Each outrigger float of a boat model is a 75 × 1 mm aluminium tube that needs a streamlined, watertight end at bow and stern, eight a year in all. The end fits the tube's 73 mm bore, where a foam plug begins 25 mm in. It may reach up to 300 mm beyond the tube and must displace at least 0.6 litres there, since the floats keep the boat upright. It runs half to fully submerged in fresh water at 1 m/s, and may take a sideways knock of 50 N at its tip.

The end must be light, hollow and smoothly curved, and eight a year do not justify a mould. Powder-printed nylon makes it in one piece with 2 mm walls, and the loose powder falls out through the open inner end. The raw surface is porous, so it is sealed and painted.

It keeps the tube's 75 mm diameter for about 64 mm, then tapers in long arcs to a rounded tip 255 mm out. That displaces about 0.7 litres. A cone from the tube's edge would displace only about half as much.

A 25 mm spigot, 72.7 mm across, reaches to the foam and leaves 0.15 mm all round for adhesive, over some 5,250 mm². Its end is chamfered to enter the bore. A band 28 mm long stands 0.4 mm proud next to the joint.

The 50 N knock bends the spigot's root with 12.8 N·m, under 2 MPa there; a hard collision is still to be tested.

CAD program (OpenSCAD, mm):

```openscad
// Float end.

$fn = 180;

FLOAT_D = 75;
FLOAT_WALL = 1;
FLOAT_END_L = 255;
FLOAT_SHOULDER = 108;
FLOAT_BAND = 28;
FLOAT_SPIGOT = 25;
FLOAT_END_WALL = 2;

ARC_STEPS = 16;

r = FLOAT_D / 2;
plug = FLOAT_D / 2 - FLOAT_WALL - 0.15;
wall = FLOAT_END_WALL;

// Half section: radius, height, corner radius
outside = [
    [plug - 0.8, -FLOAT_SPIGOT, 0],
    [plug, 2 - FLOAT_SPIGOT, 0],
    [plug, 0, 0],
    [r + 0.4, 0, 0],
    [r + 0.4, FLOAT_BAND, 0],
    [r, FLOAT_BAND, 0],
    [r, FLOAT_SHOULDER, 400],
    [16, FLOAT_END_L - 50, 900],
    [1.5, FLOAT_END_L, 1.5],
    [0, FLOAT_END_L, 0]
];
inside = [
    [0, FLOAT_END_L - 10, 0],
    [16 - wall, FLOAT_END_L - 50, 500],
    [r - wall, FLOAT_SHOULDER, 400],
    [r - wall, 8, 0],
    [plug - wall, 3, 0],
    [plug - wall, -FLOAT_SPIGOT, 0]
];

function xy(p) = [p[0], p[1]];
function unit(v) = v / norm(v);

// The points of an arc that rounds a corner between its neighbours.
function arc(before, corner, after, radius) =
    let (
        back = unit(before - corner),
        on = unit(after - corner),
        half = acos(back * on) / 2,
        middle = corner + unit(back + on) * radius / sin(half),
        first = corner + back * radius / tan(half) - middle,
        start = atan2(first[1], first[0]),
        sweep = sign(cross(-back, on)) * (180 - 2 * half)
    )
    [for (i = [0 : ARC_STEPS])
        let (a = start + sweep * i / ARC_STEPS)
        middle + radius * [cos(a), sin(a)]];

// A closed outline whose corners have the radii given with the points.
function rounded(points) =
    let (n = len(points))
    [for (i = [0 : n - 1])
        let (p = points[i])
        each p[2] == 0
            ? [xy(p)]
            : arc(xy(points[(i + n - 1) % n]), xy(p), xy(points[(i + 1) % n]), p[2])];

// A solid of revolution about z, from its half section in radius and height.
module turned(points) {
    rotate_extrude()
        polygon(rounded(points));
}

turned(concat(outside, inside));
```
